Waves rock the sensor mast of an ocean buoy every few seconds for years, and its foot needs stiffening at four places, 90° apart. The mast is stainless tube of 76.2 mm with a 6.35 mm wall, welded upright on a flange of 245 mm. Eight M12 bolts with 24 mm washers sit at 100 mm radius, the nearest 22.5° to either side of each stiffener. A 25 mm cable hole lies almost above one of them, with its middle 376 mm over the flange. Mast and instruments weigh about 67 kg, centred some 1.4 m up; laid flat, that is 0.9 kN m at the foot. Salt spray, 24 pieces a year.

What fails here is a weld toe, by fatigue, so the piece has to hand its load over gradually. It is a tall, narrow triangle: 325 mm up the mast but only 82 mm out along the flange. It tapers to an 8 mm tip, so little stiffness ends abruptly at its head. That head stays 39 mm below the cable hole's edge, which keeps the two weak places apart.

On the flange it ends at 120 mm radius, 2.5 mm inside the edge, with a 15 mm upright toe in place of a knife edge that would burn away in welding. Standing midway between bolts, it leaves about 23 mm to each washer, enough for a socket.

The inner corner has a 10 mm chamfer at 45°. The weld round the mast's foot fills that corner by some 6 mm, so a square piece couldn't sit home on both mast and flange. The chamfer clears the weld by nearly 3 mm, which also lets it run round unbroken.

Stainless of 6.35 mm matches the mast's wall, and the flat outline is laser-cut.

The part in build123d (millimetres):

```python
"""Gusset, lying flat: x runs out from the mast's axis, y up from the flange, and z through the plate."""

from build123d import *

PLATE = {1.5: 1.52, 2: 2.28, 5: 4.76, 6: 6.35, 8: 7.94, 10: 9.53, 12: 12.7, 16: 15.88, 19: 19.05, 32: 31.75, 38: 38.1}
MAST_D = 76.2
GUSSET_R, GUSSET_H, GUSSET_TOE, GUSSET_TIP, GUSSET_T = 120, 325, 15, 8, PLATE[6]
GUSSET_CHAMFER = 10  # clears the weld round the mast's foot

r = MAST_D / 2
with BuildPart() as gusset:
    with BuildSketch():
        Polygon((r, GUSSET_CHAMFER), (r + GUSSET_CHAMFER, 0), (GUSSET_R, 0), (GUSSET_R, GUSSET_TOE), (r + GUSSET_TIP, GUSSET_H), (r, GUSSET_H), align=None)
    extrude(amount=GUSSET_T)

result = gusset.part
```
